Diagonal braces stiffen the corners of a gantry frame and must come off for transport. Each brace needs an end piece that joins it to a post or beam.

- Brace: 80 x 80 mm closed square tube, meeting the pad at 45 degrees, so its footprint is 113 x 80 mm.
- Post or beam: 100 mm wide tube with four M8 threads, 200 mm apart along it and 50 mm across, centred on the brace.
- Worst brace force: 6.5 kN, pull or push.
- A spanner must reach every screw with the brace in place.
- Painted, indoors.
- Yearly need: 320.

At 320 a year a laser-cut plate is the plain answer: 230 x 96 x 10 mm in S235, welded to the mitred tube.

The width leaves 8 mm beside the brace for the weld. The bolts lie 100 mm from the middle, 43 mm clear of the brace's foot, which is room for a hexagon head and its spanner.

That distance also bends the plate. A 6.5 kN pull at 45 degrees lifts with 4.6 kN, half at each end: 2,300 N x 43 mm = 99 N m. Over 96 x 10 mm that is 62 MPa, against a yield of 235. The pull alone gives each M8 bolt 1.15 kN in tension, but the plate's ends, 15 mm beyond the bolts, pry against the post. At worst the bolts hold the plate flat and take half the bending, 50 N m: 50 N m / 15 mm = 3.3 kN more at each end. Each bolt then carries (2.3 + 3.3) / 2 = 2.8 kN, still light for an M8.

The holes are 9 mm, so a brace with small welding errors still fits. A fifth hole in the middle vents the tube, which the pads would otherwise seal.

The part in CadQuery (millimetres):

```python
"""Brace pad."""

import cadquery as cq


def grid(xs, ys):
    return [(x, y) for x in xs for y in ys]


def both(half, middle=0):
    return (middle - half, middle + half)


def corners(x, y):
    return grid(both(x), both(y))


CLEAR = {3: 3.4, 4: 4.5, 5: 5.5, 6: 6.6, 8: 9, 10: 11, 12: 13.5, 16: 18}
PAD, PAD_T, PAD_HOLES = (230, 96), 10, corners(100, 25)
CENTRE = [(0, 0)]

plate = (
    cq.Workplane("XY")
    .rect(*PAD)
    .extrude(PAD_T)
    .edges("|Z")
    .fillet(4)
    .faces(">Z")
    .workplane(origin=(0, 0, PAD_T))
    .pushPoints(PAD_HOLES + CENTRE)  # the middle hole vents the brace
    .hole(CLEAR[8])
)

result = plate
```
